- Holds a cooling fan on a quadcopter's floor plate and guides its air into a computer's heat sink.
- Datum: floor surface below the fan's axis; y = 0 is the fan's outlet face, y positive with the air.
- Fan: 30 x 30 x 10 mm, opening 27.6 mm, screw holes on a 24 mm square, two 2.9 x 16 mm tapping screws.
- Heat sink: 40 mm wide, from z = 21.6 to 31.6, starting at y = 26, with fins along y.
- Computer board: edge at y = 11, top at z = 19.6.
- Ceiling at z = 45.
- Two M3 screws come up through the floor at (±18, 2), standing 5 mm proud.
- Two 4 mm battery leads run along y below the fan, within x = ±9 and up to z = 9.
- Air up to 65 °C at the sink; rotor vibration.
- 200 a year.

One piece has to be bracket, flange and air duct. A tapering duct joined to a thin wall suits printing in PA12, and 200 a year don't pay for a mould.

The flange is 2 mm thick and puts the fan's axis at z = 27.5, so its top edge ends at 42.5, under the ceiling. The nozzle starts at the fan's 27.6 mm opening and flattens over 10 mm to a mouth 30 x 13 mm. That mouth spans z = 21 to 34 and covers the fins' height. It stops 1 mm short of the computer board.

Below, a gate 26 x 12 mm lets the battery leads through between two legs. Each leg ends in an 8 mm boss with a 4 mm hole, 5.5 mm deep, for a pressed-in M3 insert; a cone ties the boss to the wall.

Two bosses at opposite corners of the fan are 7 mm long with 2.3 mm pilots. The tapping screws reach 6 mm into them.

The part in build123d (millimetres):

```python
"""Fan holder. The fan's flange on two legs, between which the supply leads pass, and its nozzle. The fan lies on the face at y = 0."""

from build123d import *

FAN_S = 30
FAN_PITCH = 24
FAN_BORE = 27.6
FAN_Z = 27.5
NOZZLE_L, NOZZLE_W, NOZZLE_H, NOZZLE_WALL = 10, 30, 13, 1  # aims the air into the heat sink's channels
FAN_FOOT_X, FAN_FOOT_DY, FAN_LEG_H, FAN_GATE_W, FAN_GATE_H = 18, 2, 17, 26, 12
FAN_PILOT = 2.3
FAN_BOSS_D = 6
FAN_BOSS_L = 7
PRINT_WALL = 1.5
INSERT_D = 4
INSERT_HOLE_L = 5.5
BOSS_D = 8
ARCH_T = 2
UP = (Align.CENTER, Align.CENTER, Align.MIN)
FAN_SCREWS = [(side * FAN_PITCH / 2, -side * FAN_PITCH / 2) for side in (-1, 1)]

face = Plane((0, 0, FAN_Z), x_dir=(1, 0, 0), z_dir=(0, -1, 0))
with BuildPart() as holder:
    with BuildSketch(Plane.XZ) as wall:
        Rectangle(FAN_S, FAN_Z + FAN_S / 2, align=(Align.CENTER, Align.MIN))
        Rectangle(2 * FAN_FOOT_X + ARCH_T, FAN_LEG_H, align=(Align.CENTER, Align.MIN))
        Rectangle(FAN_GATE_W, FAN_GATE_H, align=(Align.CENTER, Align.MIN), mode=Mode.SUBTRACT)
        fillet([v for v in wall.vertices() if v.Y > 1], 1.5)
    extrude(amount=-ARCH_T)
    with Locations((-FAN_FOOT_X, FAN_FOOT_DY), (FAN_FOOT_X, FAN_FOOT_DY)):
        Cylinder(BOSS_D / 2, INSERT_HOLE_L + PRINT_WALL, align=UP)
        with Locations((0, 0, INSERT_HOLE_L + PRINT_WALL)):
            Cone(BOSS_D / 2, ARCH_T * 0.75, FAN_LEG_H / 2, align=UP)
        Cylinder(INSERT_D / 2, INSERT_HOLE_L, align=UP, mode=Mode.SUBTRACT)
    with BuildSketch(face):
        with Locations(*FAN_SCREWS):
            Circle(FAN_BOSS_D / 2 - 0.1)
    extrude(amount=-FAN_BOSS_L)
    for skin, mode in ((NOZZLE_WALL, Mode.ADD), (0, Mode.SUBTRACT)):
        with BuildSketch(face):
            RectangleRounded(FAN_BORE + 2 * skin, FAN_BORE + 2 * skin, FAN_BORE / 2 + skin - 0.5)
        with BuildSketch(face.offset(-NOZZLE_L)):
            RectangleRounded(NOZZLE_W + 2 * skin, NOZZLE_H + 2 * skin, NOZZLE_H / 3 + skin)
        loft(mode=mode)
    with BuildSketch(face):
        with Locations(*FAN_SCREWS):
            Circle(FAN_PILOT / 2)
    extrude(amount=-FAN_BOSS_L, mode=Mode.SUBTRACT)

result = holder.part
```
